Design the link between a press head and its connecting rod. Use the centre of the head's top face as datum: x across, y back, z up.

- The rod is 6 mm thick along y, and its eye is 18 mm across. It turns on a 7.95 mm pin along y at z 15 and swings 10° each way.
- The pin is 24 mm long and is held by 12 mm clips outside this part.
- The head offers M5 threads at y ±21.5.
- At the top of the stroke a fixed deck lies at z 11. Its opening, 30 mm in x and 28 mm in y, is centred on the datum.

Each stroke pushes down with 500 N, about 300 times an hour; the return pull is lighter. The head below is warm. Quantity: 2,000 a year.

The deck's opening decides the outline: a narrow fork that passes through it, on a wider foot that stays below.

The fork is 24 × 18.6 mm, leaving 3 mm and 4.7 mm to the opening's edges. The foot is 56 mm long and 5 mm thick. With 5 mm screw heads on it, it ends 1 mm under the deck.

The slot is 6.6 mm wide for the 6 mm rod. The rod's eye clears the slot's floor by 1 mm, so it can swing freely. Each leg is 6 mm thick, and the pressure under the pin is 500 / (2 × 6 × 8) = 5 MPa, low for aluminium 6061.

The profile is the same along the whole 24 mm, so the part is sawn from bar and milled along one direction. The 8 mm pin bore and two 5.5 mm screw holes follow.

The model, in OpenSCAD:

```openscad
// Tee block.

$fn = 96;

SIDES = [-1, 1];
CLEAR_5 = 5.5;
RING_Z = 190;
RING_H = 12;
RING_BOLT_L = 45;
HEAD_TOP = RING_Z + RING_H + RING_BOLT_L;
MOTOR_Z = 313;
MOTOR_OFFSET = 15;
CRANK_Z = MOTOR_Z + MOTOR_OFFSET;
THROW = 14;
LINK_L = 80;
PIN_BORE = 8;
WRIST_Z = CRANK_Z + THROW - LINK_L;
TEE_L = 24;
TEE_W = 56;
TEE_BASE = 5;
TEE_H = 24;
FORK_GAP = 6.6;
FORK_W = 18.6;
TEE_SCREW_Y = 21.5;

eps = 0.01;

module fork_slot() {
    translate([-TEE_L / 2 - eps, -FORK_GAP / 2, TEE_BASE])
        cube([TEE_L + 2 * eps, FORK_GAP, TEE_H - TEE_BASE + eps]);
}

module pin_bore() {
    translate([0, 0, WRIST_Z - HEAD_TOP])
        rotate([90, 0, 0])
            cylinder(d = PIN_BORE, h = FORK_W + 2 * eps, center = true);
}

module tee_screws() {
    for (s = SIDES)
        translate([0, s * TEE_SCREW_Y, -eps])
            cylinder(d = CLEAR_5, h = TEE_BASE + 2 * eps);
}

module tee_block() {
    difference() {
        union() {
            translate([-TEE_L / 2, -TEE_W / 2, 0])
                cube([TEE_L, TEE_W, TEE_BASE]);
            translate([-TEE_L / 2, -FORK_W / 2, 0])
                cube([TEE_L, FORK_W, TEE_H]);
        }
        fork_slot();
        pin_bore();
        tee_screws();
    }
}

tee_block();
```
